Inside a robot's wrist a mitre gear has to drive a large spur wheel on a parallel axis, 40 mm away, at 4:1. Your part links the two.

Distances run outward from the wrist's middle plane. A needle bearing for a 6 mm shaft sits at 22.5 to 28.5, with a 1 mm thrust washer beyond it. The mitre gear has an 8 mm bore and a keyway for a 2 × 2 × 6 mm key; its back, with its shim, ends at 37.5. The spur wheel has 80 teeth of module 0.8 and lies between 37.5 and 47.5, but only its inner 6 mm are fixed and take the full load; the rest is a sprung half, which its springs turn against the fixed one with up to 6.8 N m. A ball bearing, 12 × 21 × 5 mm, sits at 48 to 53.

The worst torque at the wheel is 20 N m, in both directions. Everything runs in lubricant, sealed. Two per robot, 900 a year.

A 4:1 ratio against 80 teeth asks for 20, with a root diameter of 14 mm. A separate pinion on the 8 mm shaft would keep only 2 mm of metal over its keyway, so teeth and shaft are one piece, 30 mm long.

The torque here is 20/4 = 5 N m. That puts 625 N on the teeth. In one direction the fixed wheel also has to hold off the sprung half, whose 6.8 N m add 6.8/4/0.008 = 213 N. On its 6 mm the root stress is then about 838/(6 × 0.8) × 2.8 = 489 MPa. This calls for case-hardened 16MnCr5. At the keyseat, where 6.8 mm of shaft remains, the shear is about 80 MPa.

The diameters fall from the teeth towards the inner end, so the mitre gear is pressed on from there and its shim rests against the pinion's face. All other diameters are below the root, which lets the hob run straight through. After hardening, the three seats of 6, 8 and 12 mm are ground.

The part in FreeCAD (millimetres):

```python
"""Pinion shaft."""

import math
import FreeCAD as App
import Part
from FreeCAD import Vector

SLIP = 0.05  # gap between the thrust washer and the shaft's shoulder
BEARINGS = {"6801": (12, 21, 5)}
KEYS = {8: (2, 1.2, 1)}  # DIN 6885, by shaft: the key's side, its depth in the shaft and in the hub
KEY_LENGTH = 6


def tight(bore):
    """The size of a seat that is shrunk or pressed into a bore."""
    return bore + (0.02 if bore <= 12 else 0.04 if bore <= 40 else 0.05)


def journal(bore):
    """The size of a seat for a bearing's inner ring, k5 to m5."""
    return bore + (0.005 if bore <= 10 else 0.01 if bore <= 20 else 0.015)


def lathe(points, start=0):
    """Revolves a half section of (diameter, height) about the z axis, from the start angle on."""
    half = Part.Face(Part.makePolygon([Vector(d / 2, 0, z) for d, z in points + points[:1]]))
    half = half.rotated(Vector(0, 0, 0), Vector(0, 0, 1), start)
    return half.revolve(Vector(0, 0, 0), Vector(0, 0, 1), 360)


def make_keyseat(shaft, middle):
    """A key's pocket on the +x side of a shaft."""
    side, depth, _ = KEYS[shaft]
    floor, r = shaft / 2 - depth, side / 2
    low, high = middle - KEY_LENGTH / 2, middle + KEY_LENGTH / 2
    a, b = Vector(floor, -r, low + r), Vector(floor, -r, high - r)
    c, d = Vector(floor, r, high - r), Vector(floor, r, low + r)
    slot = Part.Wire([
        Part.makeLine(a, b),
        Part.Arc(b, Vector(floor, 0, high), c).toShape(),
        Part.makeLine(c, d),
        Part.Arc(d, Vector(floor, 0, low), a).toShape(),
    ])
    return Part.Face(slot).extrude(Vector(side, 0, 0))


def tooth(module, teeth, backlash):
    """Radius and half angle at the root, the base circle, the pitch circle and the tip of an involute tooth."""
    pitch, angle = module * teeth / 2, math.radians(20)
    base = pitch * math.cos(angle)

    def involute(r):
        a = math.acos(min(base / r, 1))
        return math.tan(a) - a

    half = (math.pi * module / 2 - backlash) / (2 * pitch) + involute(pitch)
    radii = [pitch - 1.25 * module, base, pitch + 0.1 * module, pitch + module]
    return [(r, half - involute(r)) for r in radii]


def gear_face(module, teeth, backlash, low):
    """The outline of a spur gear at the height low, with a tooth on +x."""
    flank, edges = tooth(module, teeth, backlash), []
    step = 2 * math.pi / teeth

    def point(r, a):
        return Vector(r * math.cos(a), r * math.sin(a), low)

    for k in range(teeth):
        middle = k * step
        up, down = [[point(r, middle + side * a) for r, a in flank] for side in (-1, 1)]
        edges += [
            Part.makeLine(up[0], up[1]),
            Part.Arc(up[1], up[2], up[3]).toShape(),
            Part.makeLine(up[3], down[3]),
            Part.Arc(down[3], down[2], down[1]).toShape(),
            Part.makeLine(down[1], down[0]),
            Part.makeLine(down[0], point(flank[0][0], middle + step - flank[0][1])),
        ]
    return Part.Face(Part.Wire(edges))


WRIST_BACKLASH = 0.04  # off each spur tooth
MITRE_BACK = 15
MITRE_BORE = 8
CHEEK_SEAT = 48
WRIST_MODULE = 0.8
PINION_TEETH = 20
PINION_LOW, PINION_HIGH = 37.5, 47.5
PINION_TIP = WRIST_MODULE * (PINION_TEETH + 2)
MOTOR_SPACING = 22  # the mitre gear's apex lies this far off the wrist's middle plane
NEEDLE_BEARING = (6, 10, 6)
THRUST_WASHER = (6, 10, 1)
PINION_FOOT = 22.5
PINION_FLOOR = PINION_FOOT + NEEDLE_BEARING[2]
PINION_SEATS = (NEEDLE_BEARING[0] - 0.005, tight(MITRE_BORE), journal(BEARINGS["6801"][0]))
EDGE = 0.2


def make_pinion_shaft():
    needle, mitre, bearing = PINION_SEATS
    foot = PINION_FOOT + 0.4
    shoulder = PINION_FLOOR + THRUST_WASHER[2] + SLIP
    end = CHEEK_SEAT + BEARINGS["6801"][2]
    over = 1  # the blank stands this far over the teeth, its chamfers run on outwards
    blank = PINION_TIP + 2 * over

    # the seam lies in a tooth gap, on the side away from the keyway
    shaft = lathe([
        (0, foot),
        (needle - 2 * EDGE, foot), (needle, foot + EDGE), (needle, shoulder),
        (mitre - 2 * EDGE, shoulder), (mitre, shoulder + EDGE), (mitre, PINION_LOW),
        (PINION_TIP - 2 * EDGE, PINION_LOW), (blank, PINION_LOW + EDGE + over),
        (blank, PINION_HIGH - EDGE - over), (PINION_TIP - 2 * EDGE, PINION_HIGH),
        (13.6, PINION_HIGH), (13.6, CHEEK_SEAT - EDGE), (13.6 - 2 * EDGE, CHEEK_SEAT),
        (bearing, CHEEK_SEAT), (bearing, end - EDGE), (bearing - 2 * EDGE, end),
        (0, end),
    ], start=180 + 180 / PINION_TEETH)

    # all the seats are thinner than the teeth's root, so the toothed bar can run the whole length
    teeth = gear_face(WRIST_MODULE, PINION_TEETH, WRIST_BACKLASH, foot - 1)
    shaft = shaft.common(teeth.extrude(Vector(0, 0, end - foot + 2)))

    return shaft.cut(make_keyseat(MITRE_BORE, MOTOR_SPACING + MITRE_BACK - KEY_LENGTH / 2))


result = make_pinion_shaft()
Part.show(result)
```
